- The headphone band of a toy robot: it runs over the head between two ear cups and covers the loudspeaker's openings behind.
- Head: two shells, wall 1.5 mm, meeting in an upright plane (depth zero). Its top is 179.3 mm above the floor. The rear is domed.
- Ear cups: 25 mm across, centred 141.4 mm high at the head's sides.
- The front shell has four notches in its rim, 6.2 mm wide and 2.9 mm deep, about 21 and 45 mm along the outline from the top on each side. The rear shell closes them.
- Sound openings in the rear: five, 12 by 2 mm, centred, the lowest 148.4 mm high, 4.8 mm apart. Keep them open.
- A switch panel reaches up to 137.2 mm; stay above it.
- Pull on any part: 66.8 N.
- 200,000 a year.

The notches suggest the fastening: four tabs lie in them and hook forward behind the front shell's wall, so closing the head locks the band without screws. If the two upper hooks take the whole pull, each carries 33 N. The weakest section is the tab's neck in the notch, 6 wide and 1.3 thick, and the hook bears on the wall 1.55 mm ahead of its middle: 33.4 × 1.55/1.69 + 33.4/7.8 = 35 MPa. ABS yields at about 40, so the tabs hold a pull on the middle of the crest, with little to spare. A pull at one end of the band comes on a single hook, though: 66.8 × 1.55/1.69 + 66.8/7.8 = 70 MPa, which breaks it. The band is therefore cemented to the rear shell as well, along its rear half from the crest down to both ends.

The band is 6 mm wide and 2 mm thick and ends just above the ear cups. On top it grows into a crest, and behind into a tail that follows the dome down to 140 mm, clear of the switch. The tail has the same five slots as the head, so the sound passes straight through.

Held at its top alone, the tail fails the pull: 66.8 N at its lower end bends it at the top slot, where 10 mm of its width are left, 2.1 thick: 66.8 × 27.6/7.35 = 250 MPa, some six times what ABS bears. So the tail is cemented to the rear shell too, across its full width below the slots and down both sides of them, with a two-part acrylic adhesive that fills the 0.3 mm between the two. The tail spreads a pull at its lower edge over about 1.2 mm of the cement, so the peak there is 2 × 66.8/(22 × 1.2) = 5 MPa, about half of what such a bond bears on ABS. The cement must stay out of the slots; the hooks hold the band while it sets.

A solid crest would sink and cool slowly. It is hollowed from below by a slide in the mould. A straight slide hollows only the middle: at its flanks and behind the slide the crest stays solid, about 4 mm thick or twice the band, and sinks there. The slide therefore widens with the crest and falls with it toward the tail, which leaves roof, flanks and rear about 2.5 mm thick. The rest is drawn front to back.

The model, in build123d:

```python
"""Headband."""

import math
from functools import cache
from build123d import *

WALL = 1.5
DRAFT, DOME_DRAFT = 1, 1.5
GAP = 0.1  # between pieces that lie in each other
HEAD_HALF = [(0, 179.3), (15, 178.4), (24, 175.5), (32, 170.4), (38, 163.2), (41.8, 153.5), (43.2, 141.5), (41.7, 129), (38, 120.5), (32.5, 114.2), (24, 111.1), (12, 110.4), (0, 110.4)]
HEAD_CROWN = (0, 140, 3, 2.5, 2)
HEAD_DEPTH, HEAD_FULL = 30, 3
EAR_Z = 141.4
EAR_D = 25
BAND_T, BAND_W = 2, 6
BAND_TABS, BAND_TAB_W, BAND_TAB_Y = (0.08, 0.175, 0.825, 0.92), 6, (-1.5, -2.8)  # shares of the way round the head
CREST_HALF = [(9.6, 184.7, 1.2), (18.6, 173, 0)]
CREST_REAR_HALF, CREST_WALL = [(8, 178.6, 1.2), (10.3, 173, 0)], 2.5
CREST_FRONT_Y, CREST_REAR_Y = -12, 17
TAIL_W, TAIL_Z, TAIL_T = 22, 140, 2.4
TAIL_SLOTS, TAIL_SLOT = [148.4 + 4.8 * k for k in range(5)], (12, 2)


def tan(degrees):
    return math.tan(math.radians(degrees))


def level(axis, h):
    """The sketch plane across an axis: (y, z) across X, (x, z) across Y, (x, y) across Z."""
    return {"X": Plane.YZ.offset(h), "Y": Plane.XZ.offset(-h), "Z": Plane.XY.offset(h)}[axis]


def flipped(points):
    return [(-p[0], *p[1:]) for p in reversed(points)]


def whole(half):
    return [*half, *flipped([p for p in half if p[0]])]


def span(u0, u1, v0, v1, r=0):
    return [(u0, v0, r), (u1, v0, r), (u1, v1, r), (u0, v1, r)]


def rect(u, v, w, h, r=0):
    return span(u - w / 2, u + w / 2, v - h / 2, v + h / 2, r)


def obround(u, v, w, h):
    return rect(u, v, w, h, min(w, h) / 2 - 0.1)


def turning(points):
    return math.copysign(1, sum(a[0] * b[1] - b[0] * a[1] for a, b in zip(points, [*points[1:], points[0]])))


def stations(points, count=40):
    """Even steps along a smooth outline, each with its outward normal."""
    curve, way = Edge.make_spline([Vector(*p) for p in points], periodic=True), turning(points)
    return [(curve @ (k / count), (curve % (k / count)).cross(Vector(0, 0, way))) for k in range(count)]


def closed(points):
    return Face(Wire([Edge.make_spline(points, periodic=True, parameters=list(range(len(points) + 1)))]))


def figure(points, grow=0):
    """The face inside an outline, grown all round."""
    if len(points[0]) == 2:
        ring = [p + n * grow for p, n in stations(points)]
        return Face(Wire([Edge.make_three_point_arc(a, b, c) for a, b, c in zip(ring[::2], ring[1::2], [*ring[2::2], ring[0]])]))
    way, corners = turning(points), []
    for a, b, c in zip([points[-1], *points], points, [*points[1:], points[0]]):
        before, after = Vector(b[0] - a[0], b[1] - a[1]).normalized(), Vector(c[0] - b[0], c[1] - b[1]).normalized()
        turn = math.atan2(before.cross(after).Z, before.dot(after))
        at = Vector(b[0], b[1]) + (before + after).cross(Vector(0, 0, way)) * (grow / (1 + before.dot(after)))
        r = max(b[2] + grow * math.copysign(1, turn * way), 0.1) if b[2] else 0
        reach = r * math.tan(abs(turn) / 2)
        corners.append((at - before * reach, at + (after - before).normalized() * r * (1 / math.cos(turn / 2) - 1), at + after * reach) if r else (at,))
    edges = []
    for corner, following in zip(corners, [*corners[1:], corners[0]]):
        if len(corner) > 1:
            edges.append(Edge.make_three_point_arc(*corner))
        edges.append(Edge.make_line(corner[-1], following[0]))
    return Face(Wire(edges))


def prism(axis, points, h0, h1, draft=DRAFT, grow=0):
    """An outline extruded along an axis from h0, narrowing toward h1 by its draft."""
    with BuildPart() as part:
        foot = level(axis, h0) * figure(points, grow)
        if draft:
            loft([foot, level(axis, h1) * figure(points, grow - abs(h1 - h0) * tan(draft))], ruled=True)
        else:
            extrude(foot, abs(h1 - h0), level(axis, h1).origin - level(axis, h0).origin)
    return part.part


def block(x0, x1, y0, y1, z0, z1):
    return Solid.make_box(abs(x1 - x0), abs(y1 - y0), abs(z1 - z0), Plane((min(x0, x1), min(y0, y1), min(z0, z1))))


def dome(axis, rim, crown, base, top, full, grow=0):
    """A smooth swelling along an axis from a rim at base to a flat crown (u, v, half sizes, fullness) at top; full: 2 round, 3 plump."""
    u, v, a, b, square = crown
    way, middle, crown_grow = math.copysign(1, top - base), Vector(u, v), grow / 2 if a > 5 else 0
    depth, ring = abs(top - base) + grow, stations(rim)
    rays = [(p - middle).normalized() for p, _ in ring]
    inner = [middle + r / (abs(r.X / (a + crown_grow)) ** square + abs(r.Y / (b + crown_grow)) ** square) ** (1 / square) for r in rays]
    sections = []
    for k in range(13):
        c, s = max(math.cos(k * math.pi / 24), 0), math.sin(k * math.pi / 24)
        f, g = (w / (c**full + s**full) ** (1 / full) for w in (c, s))
        lean = grow - g * abs(top - base) * tan(DOME_DRAFT)
        sections.append(level(axis, base + way * g * depth) * closed([q + (p + n * lean - q) * f for (p, n), q in zip(ring, inner)]))
    with BuildPart() as part:
        loft(sections)
    return part.part


def patch(skin, tools, less=()):
    """The part of a skin that lies within the tools: here the band and the tail."""
    with BuildPart() as tool:
        add(tools)
        if less:
            add(less, mode=Mode.SUBTRACT)
        add(skin, mode=Mode.INTERSECT)
    return tool.part


HEAD = whole(HEAD_HALF)


@cache
def head_skin(side, grow=0):
    """side: -1 the front, 1 the rear."""
    return dome("Y", HEAD, HEAD_CROWN, 0, side * HEAD_DEPTH, HEAD_FULL, grow)


def band_tabs(out0, out1, wide=BAND_TAB_W):
    """The headband's tabs, from out0 to out1 off the head's outline."""
    ring = stations(HEAD, 200)
    spots = [(p, n, n.cross(Vector(0, 0, wide / 2))) for p, n in (ring[round(share * 200)] for share in BAND_TABS)]
    return [[(q.X, q.Y, 0) for q in (p + n * out0 - t, p + n * out0 + t, p + n * out1 + t, p + n * out1 - t)] for p, n, t in spots]


def sound_slots():
    return [prism("Y", obround(0, z, *TAIL_SLOT), 20, 36, -DRAFT) for z in TAIL_SLOTS]


def tail_outline(grow=0):
    return prism("Y", span(-TAIL_W / 2, TAIL_W / 2, TAIL_Z, 190, 3), 34, BAND_W / 2, -DRAFT, grow)


def crest_core():
    """The hollow under the crest, formed by a side core. It widens and falls with the crest, and runs out toward the tail."""
    front, rear = whole(CREST_HALF), whole(CREST_REAR_HALF)
    with BuildPart() as core:
        loft([level("Y", y) * figure(outline, -CREST_WALL) for y, outline in ((CREST_FRONT_Y, front), (BAND_W / 2 - 1, front), (CREST_REAR_Y, rear))], ruled=True)
        add(prism("Z", span(-20, 20, CREST_FRONT_Y + 3.2, 20), 183, 170, -DRAFT), mode=Mode.INTERSECT)  # drafts its front
    return core.part


crest, half = whole(CREST_HALF), BAND_W / 2
with BuildPart() as tail:
    loft([level("Y", half) * figure(crest), level("Y", CREST_REAR_Y) * figure(whole(CREST_REAR_HALF))], ruled=True)
    add(patch(head_skin(1, TAIL_T), tail_outline()))
    add(head_skin(1, 3 * GAP), mode=Mode.SUBTRACT)  # leaves room for the cement
    add(sound_slots(), mode=Mode.SUBTRACT)
with BuildPart() as band:
    add([prism("Y", crest, half, 0, 0), prism("Y", crest, 0, CREST_FRONT_Y)])
    add(prism("Y", crest, CREST_FRONT_Y - 1, CREST_FRONT_Y + 1.6, 8, -2), mode=Mode.SUBTRACT)  # the crest's sunk front
    add(patch(prism("Y", HEAD, -half, half, 0, GAP + BAND_T), block(-50, 50, -9, 9, EAR_Z + EAR_D / 2 + 0.3, 190)))
    add([prism("Y", HEAD, 0, half, -1, GAP), prism("Y", HEAD, 0, CREST_FRONT_Y - 2, -0.6, GAP)], mode=Mode.SUBTRACT)
    add([prism("Y", tab, *BAND_TAB_Y, 0) for tab in band_tabs(-WALL - 1, 1)])
    add([prism("Y", tab, BAND_TAB_Y[0], BAND_TAB_Y[0] - 3, 0) for tab in band_tabs(-WALL - 1.8, -WALL - 0.4)])
    add(tail.part)
    add(crest_core(), mode=Mode.SUBTRACT)

result = band.part
```
